In a prosthetic knee a sprung plunger senses toe load. It needs a body that holds plunger, spring and setting nut together and carries their force into the shell. Distances run down the plunger's axis from the head's lip.

- Shell: a pocket with rounded ends, 20.2 mm from side to side and 17 mm from front to rear, its floor at 11 mm; below that a 16.85 mm bore right through. Both are open to the rear from about 2 mm behind the axis. The unit goes in from above.
- The top must lie flush with a plane that is parallel to the lip and 6 mm from it, which is 6.3 mm down the axis. Both fall to the rear, 17.9° from square to the axis.
- Shoe, 10 mm across: its lower edge is at 5 mm and sinks 2.5 mm.
- Bought bush 8 x 10 x 8 for the plunger, its lower end at 15.6 mm.
- The plunger's 13 mm collar rests upward against a stop at 15.6 mm.
- Spring 14 mm across, from 17.6 to 51.1 mm.
- Nut M15 x 0.5, 5 mm long, from 51.1 mm down; adjustable 2 mm down and 2.5 mm up.
- Force up to 700 N, every step. Sweat. 800 a year.

This is a slim tube with steps in line, so it is turned from 7075 bar, milled at the flange and hard anodised against wear and sweat.

The shell's bore limits the outside to 16.8 mm. The spring takes a 14.5 mm bore, which leaves a wall of 1.15 mm, and 0.9 mm at the M15 thread. The thread runs 9.8 mm up from the lower end, at 57.5 mm, and so holds the nut at every setting; at the lowest, 0.6 mm of the nut stands out.

The bore steps down to 10 mm for the bush, and that step, at 15.6 mm, is also the metal stop for the collar. Above it a 10.6 mm counterbore reaches down to 7.5 mm, as far as the shoe's edge sinks.

The spring pushes the housing down, so a flange rests on the pocket's floor. It is 20 mm long but only 16.8 mm wide. Its two ends rest on about 34 mm² of the floor, as the pocket is open behind, and 700 N over that is 21 MPa. Its oblong shape also stops the housing from turning with the nut. The top is milled at 17.9° to lie flush.

The model, in CadQuery:

```python
"""Toe housing. z runs up the plunger's axis from the head's lip, so all that lies below the lip is negative; x points to the rear."""

import math
import cadquery as cq

RIM_SLOPE = 11.4
BUMPER_SUNK = 6
BUSH_WALL = 1
TOE_LEAN = 6.5
TOE_TRAVEL = 2.5
TOE_D = 8
TOE_TOP = -3
TOE_DATUM = -15.6
TOE_HOUSING_D = 16.8
TOE_HOUSING_END = -57.5
TOE_FLANGE = (20, -11)
TOE_THREAD = (15, 0.5, 9.8)
SHOE_D = 10
SHOE_SKIRT = 2


def sin(a):
    return math.sin(math.radians(a))


def cos(a):
    return math.cos(math.radians(a))


TOE_TILT = TOE_LEAN + RIM_SLOPE
TOE_LIP = cq.Plane(origin=(0, 0, 0), xDir=(cos(TOE_TILT), 0, -sin(TOE_TILT)), normal=(sin(TOE_TILT), 0, cos(TOE_TILT)))  # the head's lip, as the toe unit sees it
TOE_BORE_D, TOE_BUSH_OD, SHOE_Z = TOE_THREAD[0] - TOE_THREAD[1], TOE_D + 2 * BUSH_WALL, TOE_TOP - SHOE_SKIRT
SHOE_ROOM = (SHOE_D + 0.6, SHOE_Z - TOE_TRAVEL)

toe_flange = cq.Workplane("XY").slot2D(TOE_FLANGE[0], TOE_HOUSING_D, 90).extrude(TOE_FLANGE[1])
above_top = cq.Workplane(TOE_LIP).workplane(offset=-BUMPER_SUNK).rect(60, 60).extrude(30)
shoe_room = cq.Workplane("XY").circle(SHOE_ROOM[0] / 2).extrude(SHOE_ROOM[1])

housing = (  # its top is parallel to the lip, 6 mm below it
    cq.Workplane("XY")
    .circle(TOE_HOUSING_D / 2)
    .extrude(TOE_HOUSING_END)
    .union(toe_flange)
    .cut(above_top)
    .faces("<Z").workplane().hole(TOE_THREAD[0], TOE_THREAD[2])
    .faces("<Z").workplane().hole(TOE_BORE_D, TOE_DATUM - TOE_HOUSING_END)
    .faces("<Z").workplane().hole(TOE_BUSH_OD)
    .cut(shoe_room)
)

result = housing
```
